To keep weight off a small robot arm, its elbow servo sits at the shoulder and moves the forearm through a push rod. We need the crank that joins servo and rod.

1. Servo: stalls at 0.15 N m. Its plastic horn has a hub 6.9 in diameter and one arm, 16.7 long from the axis, with 1.2 pilot holes at 6, 8.6, 11.3 and 14.7. The hub stands on the servo's side of the arm.
2. Rod: 3 thick, 8 wide, with a 4.2 hole that runs on a screw with a shoulder 4 in diameter and 3.3 long, and an M3 thread beyond it. The hole's centre lies 35 from the servo's axis, in line with the horn's arm.
3. Near the ends of travel the rod pulls at 20 degrees to the crank.
4. Indoor use by pupils, with frequent stalls.
5. 300 cranks a year.

A servo's horn is too short for a 35 mm throw, so the crank is a flat lever screwed to it. I cut it by laser from 3 mm acrylic.

The horn's hub passes through a 7.1 hole, which centres the lever on the axis. Two small screws go through 1.8 holes into the horn's outer pilots, at 11.3 and 14.7, where the torque loads them least.

The lever tapers from 12 wide at the hub to 9 at the pin, as the bending moment does. At stall the pin sees 0.15 / 0.035 = 4.3 N across the lever. At the inner screw that gives 4.3 x 23.7 = 102 N mm, on a section 11 wide less the hole, or about 1.7 MPa. At the ends of travel the rod also pulls along the lever with 4.3 / tan 20 = 11.8 N, which adds some 0.4 MPa. The rod lies beside the lever, its middle 3.2 mm from the lever's, so this pull also bends the sheet flatwise with 11.8 x 3.2 = 38 N mm, or another 2.7 MPa. That makes about 5 MPa in all, and acrylic breaks at some 70. Frequent stalls don't trouble it.

The pin's hole is tapped M3, with 3 mm of sheet round it. The screw's shoulder seats on the lever's face, so the rod stays free when the screw is driven home. Drive it to 0.06 N m and no further: the thread in the acrylic strips at about four times that.

The part in CadQuery (millimetres):

```python
"""Elbow crank."""

from math import acos, cos, degrees, radians, sin
import cadquery as cq

T = 3  # extruded acrylic sheet, 2.85 to 3.15
PLAY = 0.2  # the horn's hub in its hole, on the diameter
TAP_D = 3
HORN_HUB_D = 6.9
HORN_HOLES = (6, 8.6, 11.3, 14.7)
HORN_CLEAR_D = 1.8
CRANK_L = 35
UPPER_ARM_W = 12
FOREARM_W = 9


def step(point, length, angle):
    return (point[0] + length * cos(radians(angle)), point[1] + length * sin(radians(angle)))


def horn_seat(screws):
    """Hole for a horn's hub at the origin, and holes for its small screws."""
    return (
        cq.Workplane("XY")
        .circle((HORN_HUB_D + PLAY) / 2)
        .pushPoints(screws)
        .circle(HORN_CLEAR_D / 2)
        .extrude(T)
    )


SINGLE_HORN_SCREWS = [(r, 0) for r in HORN_HOLES[2:]]


def horn_lever(length, root_w, tip_w, screws):
    """A lever that tapers from a horn's hub to a tapped pivot."""
    lean = degrees(acos((root_w - tip_w) / 2 / length))
    root, tip = step((0, 0), root_w / 2, lean), step((length, 0), tip_w / 2, lean)
    return (
        cq.Workplane("XY")
        .moveTo(*root)
        .lineTo(*tip)
        .threePointArc((length + tip_w / 2, 0), (tip[0], -tip[1]))
        .lineTo(root[0], -root[1])
        .threePointArc((-root_w / 2, 0), root)
        .close()
        .extrude(T)
        .cut(horn_seat(screws))
        .cut(cq.Workplane("XY").center(length, 0).circle(TAP_D / 2).extrude(T))
    )


result = horn_lever(CRANK_L, UPPER_ARM_W, FOREARM_W, SINGLE_HORN_SCREWS)
```
